A welding wire spool hangs beside the robot's turret, and this piece carries it. The datum is the spool's axis.

The turret offers a flat pad, 45 mm wide and 80 long, with two M8 threads on one line through the axis, at 179.3 and 217.3 mm. The spool's hub is 98 mm across and has three M8 threads on a 76 mm circle. Seen from the turret, they lie 18, 138 and 258 degrees anticlockwise from that line. Their bolts come from the turret's side, and pass another 8 mm bar and a 3 mm cover before the hub.

All that hangs on it weighs 19 kg, centred 85 mm out from the pad. The line to the pad falls at 63 degrees. Allow 6 m/s² square to the pad when the turret stops hard. Spatter and dust are normal. We build 400 a year.

Everything lies in one plane, so a flat plate does it: 8 mm S235, laser cut and powder-coated, with no tooling and no bend.

A round head of 104 mm backs the whole 98 mm hub and leaves 9.5 mm of steel outside the bolt holes. From it a bar 70 mm wide runs 238 mm down, past the second pad screw by 21 mm. All five holes are 9 mm, for M8.

The bar is weakest across the first pad hole, where 61 x 8 mm is left: 61 × 8² / 6 = 651 mm³. The weight bends it with 19 × 9.81 × 0.085 × sin 63° = 14 N m, and the hard stop adds 19 × 6 × 0.179 = 20 N m. Together that is 53 MPa, against a yield of 235.

The model, in build123d:

```python
"""Lower spool bar, drawn where it stands on the robot: z is up, and the origin is on the turret's turning axis, level with the robot's mounting face.
The spool's axis runs along y at x = -104, z = 531, and the turret's pad is at y = 168."""

import math
from typing import NamedTuple
from build123d import *

SPOOL_FACE, BAR_T = 168, 8  # pad for the spool bar, and its thickness
WAYS = {"+X": (1, 0, 0), "-X": (-1, 0, 0), "+Y": (0, 1, 0), "-Y": (0, -1, 0), "+Z": (0, 0, 1), "-Z": (0, 0, -1)}


def point(axis, level, u=0, v=0):
    """At that level along the axis; u and v are the other two coordinates, in the order x, y, z."""
    xyz = [u, v]
    xyz.insert("XYZ".index(axis[-1]), level)
    return Vector(*xyz)


def face(way, level, at=(0, 0)):
    return Plane(point(way, level, *at), x_dir=WAYS["+Y" if way[1] == "X" else "+X"], z_dir=WAYS[way])


def spots(way, level, points):
    return [face(way, level, p) for p in points]


def polar(r, angle, at=(0, 0)):
    return at[0] + r * math.cos(math.radians(angle)), at[1] + r * math.sin(math.radians(angle))


def ring(count, d, start=0, at=(0, 0)):
    return [polar(d / 2, start + 360 * k / count, at) for k in range(count)]


def corners(w, h, at=(0, 0), r=None):
    return [(at[0] + a * w / 2, at[1] + b * h / 2, *([r] if r else [])) for a, b in ((-1, -1), (1, -1), (1, 1), (-1, 1))]


def span(u0, u1, v0, v1, r=None):
    return corners(u1 - u0, v1 - v0, ((u0 + u1) / 2, (v0 + v1) / 2), r)


def outline(points, place, inset=0.0):
    """A closed wire through (u, v) or (u, v, corner radius), moved inward by inset; place(u, v) gives the point in space."""
    flat = [Vector(p[0], p[1]) for p in points]
    hand = math.copysign(1, sum(a.cross(b).Z for a, b in zip(flat, flat[1:] + flat[:1])))
    turns = []
    for k, p in enumerate(points):
        come, go = (flat[k] - flat[k - 1]).normalized(), (flat[(k + 1) % len(flat)] - flat[k]).normalized()
        bend = math.atan2(come.cross(go).Z, come.dot(go))
        left = Vector(-(come + go).Y, (come + go).X).normalized()
        corner = flat[k] + left * (hand * inset / math.cos(bend / 2))
        r = max(p[2] - inset * hand * math.copysign(1, bend), 0.5) if len(p) > 2 and p[2] else 0
        back = r * math.tan(abs(bend) / 2)
        crown = corner + left * math.copysign(r / math.cos(bend / 2) - r, bend)
        turns.append([place(q.X, q.Y) for q in (corner - come * back, crown, corner + go * back)])
    edges = []
    for (a, b, c), (d, _, _) in zip(turns, turns[1:] + turns[:1]):
        edges += [Edge.make_three_point_arc(a, b, c)] if (a - c).length > 1e-6 else []
        edges += [Edge.make_line(c, d)] if (c - d).length > 1e-6 else []
    return Wire(edges)


def sketch(axis, level, points, inset=0.0):
    return Face(outline(points, lambda u, v: point(axis, level, u, v), inset))


def prism(axis, points, a, b):
    return Solid.extrude(sketch(axis, a, points), point(axis, b - a))


def rod(axis, d, a, b, at=(0, 0)):
    return Solid.make_cylinder(d / 2, abs(b - a), face("+" + axis, min(a, b), at))


def spun(axis, profile, at=(0, 0)):
    """The profile (radius, place along the axis, corner radius) revolved about the axis."""
    half = outline(profile, lambda r, s: point(axis, s, *polar(r, 233, at)))
    return Solid.revolve(Face(half), 360, Axis(point(axis, 0, *at), WAYS["+" + axis]))


def cut(*tools):
    add(list(tools), mode=Mode.SUBTRACT)


PITCH = {3: 0.5, 4: 0.7, 5: 0.8, 6: 1.0, 8: 1.25, 10: 1.5, 12: 1.75, 16: 2.0, 20: 2.5}
CLEARANCE = {3: 3.4, 4: 4.5, 5: 5.5, 6: 6.6, 8: 9, 10: 11, 12: 13.5, 16: 18}
COUNTERBORE = {3: 6.5, 4: 8, 5: 10, 6: 11, 8: 15, 10: 18, 12: 20}
DRILL_POINT = 0.182


def peg(place, d, a, b):
    return Solid.make_cylinder(d / 2, b - a, place.offset(a))


class Holes(NamedTuple):
    """Drilled holes, down from their places. thread: tapped so deep, d being the thread's size. sink: counterbore (diameter, depth)."""
    name: str
    places: list
    d: float
    depth: float
    thread: float = 0
    sink: tuple = ()
    ream: bool = False
    above: float = 0  # metal may stand so far above the places
    blind: bool = False
    point: float = DRILL_POINT

    @property
    def drill(self):
        return round(self.d - PITCH[self.d], 2) if self.thread else self.d

    def tools(self):
        steps = [(self.sink[0], -self.sink[1])] if self.sink else []
        steps += [(self.d, -min(self.thread, self.depth))] if self.thread else []
        steps += [(self.drill, -self.depth)] if self.thread < self.depth else []
        tops = [self.above, *(z for _, z in steps)]
        tool = spun("Z", [(0, self.above), *((d / 2, s) for (d, z), top in zip(steps, tops) for s in (top, z)), (0, -self.depth - self.point * self.drill)])
        return [tool.moved(p.location) for p in self.places]


class Screws(NamedTuple):
    """A screwed joint. places lie on the face that is tapped and look toward the heads; grip is what the screws clamp."""
    places: list
    size: float
    length: float
    grip: float
    kind: str = "ISO4762"
    washer: tuple = (0, 0)  # diameter and thickness of what lies under each head

    @property
    def engaged(self):
        return self.length - self.grip - self.washer[1]

    @property
    def standard(self):
        return f"{self.kind} {'' if self.kind == 'TAPPING' else 'M'}{self.size:g}x{self.length:g}"

    def seen_from(self, place):
        """The same joint in the coordinates of a piece that stands at that place."""
        return self._replace(places=[Plane(place.location.inverse() * p.location) for p in self.places])

    def tapped(self, name, through=0):
        thread = math.ceil(self.engaged + 1.5 * PITCH[self.size] + 0.3)
        if through:
            return Holes(name, self.places, self.size, through, through)
        return Holes(name, self.places, self.size, thread + math.ceil(1.5 * PITCH[self.size] + 0.4), thread)

    def clear(self, name="", sunk=0, above=0):
        """Clearance holes from the heads' side, with counterbores `sunk` deep."""
        return Holes(name, [p.offset(self.grip + sunk) for p in self.places], CLEARANCE[self.size], self.grip + sunk,
                     sink=(max(COUNTERBORE[self.size], self.washer[0] + 1), sunk) if sunk else (), above=above)

    def clear_from_behind(self, name, start=0):
        return Holes(name, [Plane(p.offset(start).origin, p.x_dir, -p.z_dir) for p in self.places], CLEARANCE[self.size], self.grip - start)

    def pegs(self, d=None, a=0, b=None):
        """Plain through holes in sheet or in a bought part."""
        return [peg(p, d or CLEARANCE[self.size], a - 0.01, (self.grip if b is None else b) + 0.01) for p in self.places]

    def sockets(self):
        """Tapped holes in a bought part."""
        return [peg(p, self.size, -self.engaged - 3, 0) for p in self.places]

    def threads(self):
        return [{"male": False, "d": self.size, "pitch": PITCH[self.size], "from": tuple(p.origin), "to": tuple(p.offset(-self.engaged - 3).origin)} for p in self.places]


SPOOL_SCREWS = Screws(spots("+Y", SPOOL_FACE, [(-23, 371), (-6, 337)]), 8, 20, BAR_T)
SPOOL = (-104, 531)
SPOOL_BOLTS = Screws(spots("-Y", SPOOL_FACE + 2 * BAR_T + 3, ring(3, 76, 75, SPOOL)), 8, 30, 2 * BAR_T + 3, "ISO4017")
LOWER_BAR_AT = Pos(SPOOL[0], 0, SPOOL[1]) * Rot(0, 63.2, 0)

with BuildPart() as piece:
    add(LOWER_BAR_AT * prism("Y", span(0, 238, -35, 35, 4), SPOOL_FACE, SPOOL_FACE + BAR_T))
    add(rod("Y", 104, SPOOL_FACE, SPOOL_FACE + BAR_T, SPOOL))
    cut(*SPOOL_BOLTS.pegs(), *SPOOL_SCREWS.pegs())

result = piece.part
```
